Inside a wafer prealigner, vacuum from the host must reach a valve, then the chuck and a pressure switch. Please design the piece that joins them.

It hangs under a sheet panel. Datum is the inlet's axis at the panel's underside. The inlet fitting has a G1/8 thread, 8 mm long. The chuck's line leaves downward at x 11. The switch's line leaves forward at x 11, 33.5 mm down. Both use M3 barbs with 3 mm of thread.

The three-port valve faces forward, centred at x 5.5, 22.5 mm down. Its ports are 5.5 mm apart: supply, vent, chuck. Its M2 screws are 21 mm apart. The vent may open inside the tower.

Supply is -40 kPa. With no wafer on the chuck, the switch must read a clearly weaker vacuum than with one. A cover's flange begins 8.5 mm behind the inlet's axis, and a connector 25 mm to the right. 400 a year.

Six connections in a small space favour one drilled block over tees and loose tubes. Mine is 29 x 16 x 39.5 mm, milled from 25 mm 6061 plate: valve face first, then the two ends. Its back stays 0.5 mm clear of the cover's flange.

A 4 mm supply gallery drops from the G1/8 thread to the valve's level. A 2.5 mm chuck gallery rises from below at x 11 and meets both the valve's port and the switch's port, so the switch reads the pressure on the chuck's side. The vent goes straight through between the two galleries, with more than 2 mm of metal either side.

The supply reaches the valve through a 1 mm orifice. Being the tightest place in the line, it makes the vacuum behind it collapse when the chuck is open. The switching margin is to be tested. Two M3 threads in the top hold the block to the panel.

CAD program (CadQuery, mm):

```python
"""Manifold. x and y start from the inlet's axis; z = 0 is the block's underside, 39.5 below the panel's underside, and z runs up."""

import cadquery as cq

PITCH = {2: 0.4, 2.5: 0.45, 3: 0.5, 4: 0.7, 5: 0.8}  # metric coarse
DRILL_POINT = 0.3  # length of a 118 degree point, in diameters
SHEET = 1.5
UP = (0, 0, 1)
DOWN = (0, 0, -1)
REAR = (0, 1, 0)


class Holes:
    def __init__(self, name, kind, size, spots, way, depth, blind=False, extra=0):  # extra: a pipe thread's pitch
        self.name = name
        self.kind = kind
        self.size = size
        self.spots = spots
        self.way = way
        self.depth = depth
        self.blind = blind
        self.extra = extra


def at(spots, z):
    return [(x, y, z) for x, y in spots]


def grid(xs, ys):
    return [(x, y) for x in xs for y in ys]


def both(v):
    return (-v, v)


TOWER_Z = 143
INLET_AT = (19, 34)
SWITCH_X = 30
SWITCH_Z = 108
OUTLET_AT = (SWITCH_X, INLET_AT[1])
PANEL_Z = TOWER_Z - SHEET  # underside of the tower's top
MANIFOLD_Z, MANIFOLD_X, MANIFOLD_W = 102, (-10, 19), 16  # its origin lies under the inlet
MANIFOLD_H = PANEL_Z - MANIFOLD_Z
VALVE_Z = 119
PORT_PITCH = (OUTLET_AT[0] - INLET_AT[0]) / 2
VALVE_SCREW_X = 10.5
INLET_THREAD, INLET_PITCH = 9.728, 0.907  # G1/8
ORIFICE_D, ORIFICE_L = 1, 6.5  # the line's tightest place lies ahead of the switch: it reads -40 kPa with a wafer and about -13 without, and is set to -33
MANIFOLD_SCREWS = grid([11.5], both(5))
MANIFOLD_FACE, PORT_H = -MANIFOLD_W / 2, VALVE_Z - MANIFOLD_Z
MANIFOLD_HOLES = [Holes("inlet G1/8", "tapped", INLET_THREAD, [(0, 0, MANIFOLD_H)], DOWN, 9, True, INLET_PITCH),
                  Holes("supply gallery", "plain", 4, [(0, 0, MANIFOLD_H)], DOWN, MANIFOLD_H - PORT_H + 2, True),
                  Holes("panel screws", "tapped", 3, at(MANIFOLD_SCREWS, MANIFOLD_H), DOWN, 6, True),
                  Holes("chuck gallery", "plain", 2.5, [(2 * PORT_PITCH, 0, 0)], UP, PORT_H + 1.5, True),
                  Holes("chuck port", "tapped", 3, [(2 * PORT_PITCH, 0, 0)], UP, 4, True),
                  Holes("switch gallery", "plain", 2.5, [(2 * PORT_PITCH, MANIFOLD_FACE, SWITCH_Z - MANIFOLD_Z)], REAR, MANIFOLD_W / 2, True),
                  Holes("switch port", "tapped", 3, [(2 * PORT_PITCH, MANIFOLD_FACE, SWITCH_Z - MANIFOLD_Z)], REAR, 4, True),
                  Holes("supply orifice", "plain", ORIFICE_D, [(0, MANIFOLD_FACE, PORT_H)], REAR, ORIFICE_L, True),
                  Holes("valve port", "plain", 2, [(2 * PORT_PITCH, MANIFOLD_FACE, PORT_H)], REAR, MANIFOLD_W / 2, True),
                  Holes("vent", "plain", 2.5, [(PORT_PITCH, MANIFOLD_FACE, PORT_H)], REAR, MANIFOLD_W),
                  Holes("valve screws", "tapped", 2, [(PORT_PITCH + x, MANIFOLD_FACE, PORT_H) for x in both(VALVE_SCREW_X)], REAR, 5, True)]


def thread_pitch(holes):
    return holes.extra or PITCH[holes.size]


def tap_drill(holes):
    return round((holes.size - thread_pitch(holes)) * 20) / 20


def drill(body, table):
    """Cuts every hole of a piece's hole table."""
    for h in table:
        way = cq.Vector(h.way)
        for spot in h.spots:
            start = cq.Vector(spot)
            body = body.cut(cq.Solid.makeCylinder(h.size / 2, h.depth, start, way))
            if h.kind == "plain" and h.blind:  # the drill's point
                body = body.cut(cq.Solid.makeCone(h.size / 2, 0, DRILL_POINT * h.size, start + way * h.depth, way))
            elif h.kind == "tapped" and h.blind:
                body = body.cut(cq.Solid.makeCylinder(tap_drill(h) / 2, h.depth + 2 * thread_pitch(h), start, way))
    return body


block = cq.Workplane("XY", origin=(MANIFOLD_X[0], 0, 0)).box(
    MANIFOLD_X[1] - MANIFOLD_X[0], MANIFOLD_W, MANIFOLD_H, centered=(False, True, False))

result = drill(block, MANIFOLD_HOLES)
```
